Please design the adjusting screw for a beam-aiming mount. It is turned by finger and pushes against a hard flat pad with up to 35 N.

Measure everything from the pad along the axis. At mid-travel a bronze bush, threaded M6 x 0.25, reaches from 4 to 17 mm, and its outer end is an 11 mm flange. The bush moves 3 mm either way along the screw. At 3 mm outward the screw must stop dead against the flange, without jamming in the thread. Contact with the pad is through a bought 4 mm hardened ball, bonded to the screw. The knob has a 6 mm bore, 15 mm long, and needs a face to sit against at 22.5 mm. It must not slip. The place is a clean room, so no rust and little grease. 300 a year.

A 0.25 mm pitch needs a clean, hard thread that won't gall in bronze, so I turn the screw from aged 17-4PH stainless and passivate it.

The thread runs from 1.5 to 18 mm and keeps at least 11 mm in the bush over the whole travel. Behind it a relief, 5.4 mm in diameter and 2 mm wide, lets the threading tool run out. The 13 mm collar starts at 20 mm, exactly 3 mm from the flange at mid-travel, so it seats flat before the thread runs out.

The collar is 2.5 mm thick and its back face locates the knob. The 13 mm stem is knurled to 6.08 mm for a press fit in the 6 mm bore.

The ball sits in a 4.05 mm drilled socket and bears on the drill's 118 degree cone, so the thrust goes into steel and not into the glue. It stands out 1.5 mm.

The part in CadQuery (millimetres):

```python
"""Fine screw."""

from math import radians, sin, tan
import cadquery as cq

BREAK = 0.3
BOND = 0.05  # glue line; in a close bore, the whole play
GAP = 3
TONGUE_H = 13
FINE_D = 6
FINE_PITCH = 0.25
TURNS = 12
TIP_D, TIP_OUT, RELIEF_D, RELIEF_W = 4, 1.5, 5.4, 2
DRILL_CONE = radians(118 / 2)
TIP_APEX = TIP_D / 2 + TIP_D / 2 / sin(DRILL_CONE)  # the ball bears on the drill's cone
FLANGE_T = 1
COLLAR_AT = GAP + TONGUE_H + FLANGE_T + TURNS * FINE_PITCH
COLLAR_D, KNOB_AT = 13, 22.5
STEM_D, STEM_L, STEM_PRESS = 6, 13, 0.08

socket = (TIP_D + BOND) / 2
drilling = (
    cq.Workplane("XZ")
    .polyline([(0, 0), (socket, 0), (socket, TIP_APEX - socket / tan(DRILL_CONE)), (0, TIP_APEX)])
    .close()
    .revolve(360, (0, 0, 0), (0, 1, 0))
)

screw = (
    cq.Workplane("XY", origin=(0, 0, TIP_OUT))
    .circle(FINE_D / 2)
    .extrude(COLLAR_AT - RELIEF_W - TIP_OUT)
    .faces(">Z")
    .workplane()
    .circle(RELIEF_D / 2)
    .extrude(RELIEF_W)
    .faces(">Z")
    .workplane()
    .circle(COLLAR_D / 2)
    .extrude(KNOB_AT - COLLAR_AT)
    .faces(">Z")
    .workplane()
    .circle((STEM_D + STEM_PRESS) / 2)  # the stem is knurled
    .extrude(STEM_L)
    .faces("<Z or >Z")
    .edges()
    .chamfer(BREAK)
    .cut(drilling)
)

result = screw
```
